Two work lamps stand on the front cross-channel of a slope mower and need a roof against branches. Datum: the middle of the channel's front edge, at its top face.

- Lamps: 92 mm wide, centred 208 to each side, reaching 49 high. With their lenses they extend from 1 ahead of the edge to 37 behind it.
- The channel has 6.6 mm holes 98 to each side, 20 behind the edge.
- An upright sheet-steel grille will be joined to the hood's front edge on each side. It takes the knocks. It starts about 113 from the middle at the datum's height, reaches out to 288, and its lower edge hangs 1 above the bumper.
- The tracks' inner edges are 315 to each side.
- A moving lever of the deck's lift comes within 45 of the edge from behind.
- Lamps must be replaceable without cutting anything.
- 500 a year; no press tools.

One strip can roof both lamps and still bolt down in the middle. I fold it from 2 mm S235 with four bends: a flat foot on the channel, a slope up on each side, and a level wing over each lamp.

The foot is about 228 mm wide and takes the two M6 bolts. The slopes pass the lamps' inner ends at about 14 mm. The wings lie 25 mm above the lamps and end 288 mm from the middle, 27 mm short of the tracks.

The strip is 48 mm deep, which covers lamp and lens with 5 mm to spare at front and back and stays 3 mm clear of the lever.

By itself a wing is limp: 10 N at its tip, 174 mm from the foot, already gives 54 MPa. The upright grilles on the front edge stiffen slopes and wings, but they start only at the foot's bends and leave the foot bare. A wing that is pressed down sags about 1 mm, then its grille stands on the bumper, so thicker sheet isn't needed against branches from above. Against an upward pull there is only the foot, which bends for good from about 40 N at the tip. Two bolts release the whole hood from the lamps.

CAD program (build123d, mm):

```python
"""Lamp hood.

x is the machine's right, y is forward, z is up; the brief's datum lies at (0, 402, 352).
"""

import math
from build123d import *

THIN = 2
CLEAR = {3: 3.4, 4: 4.5, 6: 6.6, 8: 9, 10: 11, 12: 13}  # clearance holes
SIDES = (1, -1)  # right, left
RAIL_TOP = 352
HOOD_YS, HOOD_TOP, HOOD_FOOT_X, HOOD_KNEE_X, HOOD_END_X, HOOD_BOLT = (360, 408), 428, 114, 166, 288, (98, 382)
Y = Vector(0, 1, 0)
Z = Vector(0, 0, 1)


def bent(points, t, radius=None):
    """Section of sheet t thick whose middle runs through the points, bent at this inside radius, or at one of t."""
    points = [Vector(*p) for p in points]
    ways = [(b - a).normalized() for a, b in zip(points, points[1:])]
    skins = []
    for offset in (t / 2, -t / 2):
        edges, here = [], points[0] + Z.cross(ways[0]) * offset
        first = here
        for corner, a, b in zip(points[1:], ways, ways[1:]):
            turn = math.atan2(a.cross(b).Z, a.dot(b))
            back = ((radius or t) + t / 2) * math.tan(abs(turn) / 2)
            start, end = corner - a * back + Z.cross(a) * offset, corner + b * back + Z.cross(b) * offset
            if (start - here).length > 1e-6:
                edges.append(Edge.make_line(here, start))
            edges.append(Edge.make_tangent_arc(start, a, end))
            here = end
        last = points[-1] + Z.cross(ways[-1]) * offset
        skins.append((first, last, edges + ([Edge.make_line(here, last)] if (last - here).length > 1e-6 else [])))
    (a0, a1, left), (b0, b1, right) = skins
    return Face(Wire([*left, Edge.make_line(a1, b1), *right, Edge.make_line(b0, a0)]))


def across(y):
    """Sketch plane for (x, z) at this y."""
    return Plane.XZ.offset(-y)


low, top = RAIL_TOP + THIN / 2, HOOD_TOP - THIN / 2
half = [(HOOD_FOOT_X, low), (HOOD_KNEE_X, top), (HOOD_END_X, top)]
with BuildPart() as hood:
    extrude(across(HOOD_YS[0]) * bent([(-x, z) for x, z in half[::-1]] + half, THIN), HOOD_YS[1] - HOOD_YS[0], Y)
    with Locations(*[(s * HOOD_BOLT[0], HOOD_BOLT[1], low) for s in SIDES]):
        Hole(CLEAR[6] / 2, THIN)

result = hood.part
```
